- Upper bearing plate for the gears and links of a small robot gripper; it also keeps fingers out of the teeth.
- Datum: top of the gripper's base plate, z = 0, midway between the two gear axes; x forward.
- Fixed pivots: 4 mm shoulder screws at (0, −13.5), (21, 6.5) and (21, −6.5), their heads seated at z = 10.4.
- Driving gear: axis at (0, 13.5), top at z = 5.6. A fixed M4 screw end on this axis must steady it from above.
- Other gear: top at z = 5.8. Both have a tip radius of 15 mm. Guide links: 8 mm wide, top at z = 5.4, swinging from 5° to 90° outward from +x about the two front pivots.
- Crank bosses, Ø8 mm, swing 31 mm from the gear axes and rise to z = 10.8 on the driving side, 10.4 on the other.
- Wrist hood: ends at x = −11, and at y = 8 on the driving gear's side.
- One 2.2 mm screw comes from below at (18, 0), projecting 6.5 mm.
- Load: up to 18 N at a pivot. Indoors; 100 a year.

The cover must hold the pivots without pinching what turns below it. It therefore stands on its own pedestal, with its underside at z = 6, 0.2 mm above the taller gear. The pedestal is what remains between the circles of the gears and the swing of the links. A small foot at the rear keeps that edge up.

The plate is 4.4 mm thick, up to the screw heads. Over the guide links, which are lower, two pads come down 0.4 mm and keep the same 0.2 mm gap.

It is printed in PLA, top face on the bed, with pads, pedestal and rear wall upward. The three pivot holes are reamed to 4 mm; their screws locate the cover, and the screw from below holds it down.

A 5 mm hole over the driving gear takes a heat-set M4 insert for the steadying screw.

The front edge is an arc of 26 mm about each gear axis, 1 mm inside the bosses. Behind the pedestal the plate is closed at its full 4.4 mm. Through a 13 mm window there, a fingertip would pass to the front of the mesh, 4.6 mm below the top face, where the teeth run in as the gripper shuts.

A straight rear edge at x = −10.5 would let fingers reach the driving gear from behind. With the gripper shut its teeth stand out to x = −15, 4.5 mm past that edge, and the hood covers them only up to y = 8; as the gripper opens they run in under the hood. From y = 8.5 to 24 the plate therefore reaches back to 17.5 mm from the gear's axis, with a 2 mm wall along that rim down to the base plate, 0.5 mm clear of the teeth.

The part in OpenSCAD (millimetres):

```openscad
// Gripper cover. The origin is midway between the gears' axes, on the cover's underside: z = 0 here is z = 6 in the brief.

$fn = 180;
eps = 0.01;

FIT = 0.3;  // between printed faces that pass
SLIP = 0.2;  // between greased faces that bear on each other
LEAD_IN = 0.5;
SMALL_PILOT = 1.6;
SMALL_PILOT_DEPTH = 7.2;
PIVOT_HOLE = 4;
INSERT_HOLE = 5;
PLATE_TOP = 5;
MODULE = 1.5;
TEETH = 18;
GEAR_T = 5.6;
GEAR_Y = MODULE * TEETH / 2;
HUB_R = 10.5;
CRANK_LENGTH = 31;
BAR_W = 8;
LINK_EYE = 5.2;
COLLAR_D = 7;
// guide pivots: ahead of the gears, off the middle
GUIDE_X = 21;
GUIDE_Y = 6.5;
COVER_T = 4.4;
COVER_WING = 64;
COVER_ROUND = 5;
COVER_BEVEL = 1;
// rim behind the driving gear: radius about its axis, and both ends in y
GUARD_R = 17.5;
GUARD_FROM = 8.5;
GUARD_TO = 24;
// the cover stands on it, and is screwed from under the plate
PEDESTAL = [12, 16];
COVER_SCREW_X = 18;
FIXED_PIVOTS = [[0, -GEAR_Y], [GUIDE_X, GUIDE_Y], [GUIDE_X, -GUIDE_Y]];
CRANK_Z = PLATE_TOP + SLIP;
COVER_Z = CRANK_Z + GEAR_T + SLIP;

reach = CRANK_LENGTH - BAR_W / 2 - 1;  // the cranks' bosses swing round this edge
gear = [0, GEAR_Y];
heel = [-HUB_R, GEAR_Y + 4];

function polar(radius, angle) = radius * [cos(angle), sin(angle)];

// A running hole from z = 0 up, with a lead-in at both ends.
module pivot_bore(length, diameter = PIVOT_HOLE) {
    radius = diameter / 2;
    rotate_extrude()
        polygon([
            [0, -eps], [radius + FIT, -eps], [radius + FIT, 0], [radius, FIT],
            [radius, length - FIT], [radius + FIT, length],
            [radius + FIT, length + eps], [0, length + eps]
        ]);
}

module outline() {
    offset(r = COVER_ROUND) offset(delta = -COVER_ROUND)
        hull()
            for (side = [0, 1])
                mirror([0, side, 0])
                    polygon(concat(
                        [[reach, 0]],
                        [for (i = [0 : 32]) gear + polar(reach, COVER_WING * i / 32)],
                        [heel, [-HUB_R, 0]]
                    ));
}

module plate() {
    hull() {
        linear_extrude(COVER_T - COVER_BEVEL) outline();
        linear_extrude(COVER_T) offset(delta = -COVER_BEVEL) outline();
    }
}

module gear_clearance() {
    circle(GEAR_Y + MODULE + LEAD_IN);
}

module guard() {
    intersection() {
        translate(gear) circle(GUARD_R);
        translate([-2 * GUARD_R, GUARD_FROM])
            square([2 * GUARD_R, GUARD_TO - GUARD_FROM]);
    }
}

module feet() {
    difference() {
        translate([COVER_SCREW_X + 1, 0]) square(PEDESTAL, center = true);
        for (side = [-1, 1]) {
            translate([0, side * GEAR_Y]) gear_clearance();
            // the links swing here
            translate([GUIDE_X + BAR_W / 2, side * (GUIDE_Y + BAR_W / 2)])
                offset(r = BAR_W / 2 + FIT) square(BAR_W, center = true);
        }
    }
    polygon([[-HUB_R, 2.2], [-HUB_R, -2.2], [3 - HUB_R, 0]]);
}

difference() {
    union() {
        plate();

        // the plate reaches back over the driving gear's teeth
        linear_extrude(COVER_T) guard();

        // wall along that rim, down to the base plate: it keeps fingers out from behind
        translate([0, 0, PLATE_TOP - COVER_Z])
            linear_extrude(COVER_Z - PLATE_TOP + eps)
                difference() {
                    guard();
                    translate(gear) gear_clearance();
                }

        // pads over the guide links
        for (side = [-1, 1])
            translate([GUIDE_X, side * GUIDE_Y, LINK_EYE - GEAR_T])
                cylinder(d = COLLAR_D, h = GEAR_T - LINK_EYE + eps);

        // pedestal and rear foot: they keep the cover off the gears
        translate([0, 0, PLATE_TOP - COVER_Z])
            linear_extrude(COVER_Z - PLATE_TOP + eps) feet();
    }

    translate([COVER_SCREW_X, 0, PLATE_TOP - COVER_Z - eps])
        cylinder(d = SMALL_PILOT, h = SMALL_PILOT_DEPTH + eps);

    for (pivot = FIXED_PIVOTS) {
        pad = pivot.x > 0 ? GEAR_T - LINK_EYE : 0;
        translate([pivot.x, pivot.y, -pad]) pivot_bore(COVER_T + pad);
    }

    // for an M4 heat-set insert
    translate([0, GEAR_Y, -eps])
        cylinder(d = INSERT_HOLE, h = COVER_T + 2 * eps);
}
```
